Inside each water-cooled roll of our mill, a fixed spray pipe 1350 mm long reaches in from one end. Its tip needs a bearing in the roll, which turns round it at up to 24 rpm.

The roll's bore is 56 mm from the far end and steps down to 52; the step is the datum. The 52 mm bore goes on for 46 mm to the water room. The bearing goes in from the far end, before that is plugged, and can't be reached afterwards.

The pipe arrives later from the water room's side, blind. It ends in a stainless pilot 12 mm in diameter, which in place reaches from 20 mm before the step to 12 beyond it. The last 5 mm taper to 6 mm. Hanging free, the pipe sags by about 7 mm. The load is about 5 N, in water at 4 bar and without grease. 120 a year.

Nobody can see the pipe go in, so the bearing has to catch it. Its front is a funnel that narrows from 46 mm to the 13 mm bore over 14 mm. The 6 mm nose of the pilot can arrive 20 mm off centre, nearly three times the sag.

It's turned from CuSn12 bar, since bronze runs against stainless steel in plain water and doesn't rust. The bore is 10 mm long. With 5 N on 12 x 10 mm the pressure is only 0.04 MPa, so a short bore will do, and 0.5 mm of play all round forgives a pipe that is slightly bent.

The seat is 52.08 mm for a bore of 52, a press fit that turns with the roll. A 55.5 mm flange, 4 thick, stops against the step and fixes the depth, which couldn't be measured down there. The seat's front edge is tapered to start the pressing. Seat and funnel are cut in one chucking, so they run true to each other.

CAD program (CadQuery, mm):

```python
"""Pipe steady."""

import cadquery as cq

ROLL_BORE = 56
PIPE_PILOT_D = 12
STEADY_D = 52
STEADY_W = 20
STEADY_FLANGE = 4
STEADY_FUNNEL = 14
STEADY_BORE = PIPE_PILOT_D + 1


def turned(profile):
    """A profile of (diameter, z), revolved about z."""
    return (
        cq.Workplane("XZ")
        .polyline([(d / 2, z) for d, z in profile])
        .close()
        .revolve(360, (0, 0), (0, 1))
    )


def make_pipe_steady():
    """Pressed into the roll up to its flange; its funnel finds the pilot of the spray pipe, and it turns round that, wet."""
    seat, flange = STEADY_D + 0.08, ROLL_BORE - 0.5
    return turned([
        (STEADY_BORE, -STEADY_FLANGE),
        (flange, -STEADY_FLANGE),
        (flange, 0),
        (seat, 0),
        (seat, STEADY_W - 2),
        (STEADY_D - 1, STEADY_W),
        (STEADY_D - 6, STEADY_W),
        (STEADY_BORE, STEADY_W - STEADY_FUNNEL),
    ])


result = make_pipe_steady()
```
